In the tow hitch of a warehouse robot, this part swings left and right on an upright pin and pulls a link through a ball joint.

Datum: the pin's axis at mid-height; y back toward the load.

- Pin: 12 mm, between plates 35 mm apart. Flanged bushes 12 x 14, flanges 1 mm, total end play 0.6.
- Ball joint: outer ring 22 x 10.5 mm, axis across, at y 40.
- The link's fork is 14.1 mm wide inside, its root 21.3 mm behind the ball. The link must tilt ±25° and stop there, and lean 4.5°.
- A fixed rubber-sleeved post, 22 mm across, stands 42 mm ahead of the pin. Yaw must stop on it at ±60°.
- An M8 ball plunger, 20 mm ahead, presses on the plate above.
- A spring holder is screwed on top at y 23.
- Loads: 500 N pull; 20 N m at the yaw stops.
- 50 a year.

Bores on two crossing axes and a cross-shaped outline call for milling; at 50 a year 6061-T6 cuts quickly and is strong enough. The block is 32.4 mm high: 35 less two flanges and the play.

Two ears, 96 mm across and 20 wide, make the stops. At 60° the post's centre lies 42 × cos 60° = 21 mm ahead in the block's frame; less its 11 mm radius, that is the ear's edge at 10.

The rear eye is 11.5 mm thick, so the link leans 4.5° before its fork touches. It ends 16 mm behind the ball, where its square corners meet the fork's root at 25° either way.

Above and below the ring 5.2 mm remains. The pull gives 500 / 120 = 4 MPa there. If those webs took all 20 N m sideways, they would see about 90 MPa.

A short tail ahead holds the plunger's thread, and an M5 thread on top takes the spring holder.

The model, in CadQuery:

```python
"""Yaw block. Here z = 0 is its underside, 16.2 below the datum at mid-height."""

import math
import cadquery as cq

CLEAR = {3: 3.4, 4: 4.5, 5: 5.5, 6: 6.6, 8: 9, 10: 11}  # clearance holes, ISO 273 medium
LEAD_IN = 0.5  # chamfer on bores and spigots
END_PLAY = 0.3
BUSH_FLANGE = 1
YAW_LIMIT = 60
YAW_BUSH_OD = 14
YAW_EAR = 48
YAW_TAIL_W = 16
CLEVIS_GAP = 35
STOP_POST_YS = (-42, -68)
BUFFER_D = 22
PITCH_AT = 40
BALL_RING_D = 22
BALL_EYE_W, BALL_EYE_NOSE = 11.5, 16
YOKE_Y = 23
YOKE_TAP = 13
DETENT_R = 20

YAW_BLOCK_H = CLEVIS_GAP - 2 * (BUSH_FLANGE + END_PLAY)
YAW_EAR_W = round(-2 * STOP_POST_YS[0] * math.cos(math.radians(YAW_LIMIT)) - BUFFER_D, 1)  # an ear meets the buffer at each limit
DETENT_BORE_L = 12  # plain bore under the yaw detent's thread

# A cross: two ears for the buffer, a tail ahead for the detent, and the ball's eye behind.
ears = cq.Workplane("XY").slot2D(2 * YAW_EAR, YAW_EAR_W).extrude(YAW_BLOCK_H)
tail = (
    cq.Workplane("XY")
    .center(0, -DETENT_R / 2)
    .slot2D(DETENT_R + YAW_TAIL_W, YAW_TAIL_W, 90)
    .extrude(YAW_BLOCK_H)
)
eye = cq.Workplane("XY").box(
    BALL_EYE_W, PITCH_AT + BALL_EYE_NOSE, YAW_BLOCK_H, centered=(True, False, False)
)
inner_corners = cq.selectors.BoxSelector(
    (-YAW_TAIL_W, -YAW_EAR_W / 2 - 1, 0), (YAW_TAIL_W, YAW_EAR_W / 2 + 1, YAW_BLOCK_H)
)
part = ears.union(tail).union(eye).edges("|Z").edges(inner_corners).fillet(9)

# yaw bore, with a lead-in at both ends
bore_rims = cq.selectors.BoxSelector(
    (-1, -1, -1), (1, 1, YAW_BLOCK_H + 1)
)
part = (
    part.faces(">Z")
    .workplane(origin=(0, 0, YAW_BLOCK_H))
    .hole(YAW_BUSH_OD)
    .faces("|Z")
    .edges("%CIRCLE")
    .edges(bore_rims)
    .chamfer(LEAD_IN)
)

# ball ring's bore, with a lead-in on one side
part = (
    part.copyWorkplane(cq.Workplane("YZ", origin=(BALL_EYE_W / 2, 0, 0)))
    .pushPoints([(PITCH_AT, YAW_BLOCK_H / 2)])
    .cskHole(BALL_RING_D, BALL_RING_D + 2 * LEAD_IN, 90, depth=BALL_EYE_W)
)

# detent, from the underside
part = (
    part.faces("<Z")
    .workplane(origin=(0, -DETENT_R, 0))
    .cboreHole(8, CLEAR[8], DETENT_BORE_L)
)

# yoke's tapped hole
part = (
    part.faces(">Z")
    .workplane(origin=(0, YOKE_Y, YAW_BLOCK_H))
    .hole(5, YOKE_TAP)
)

result = part
```
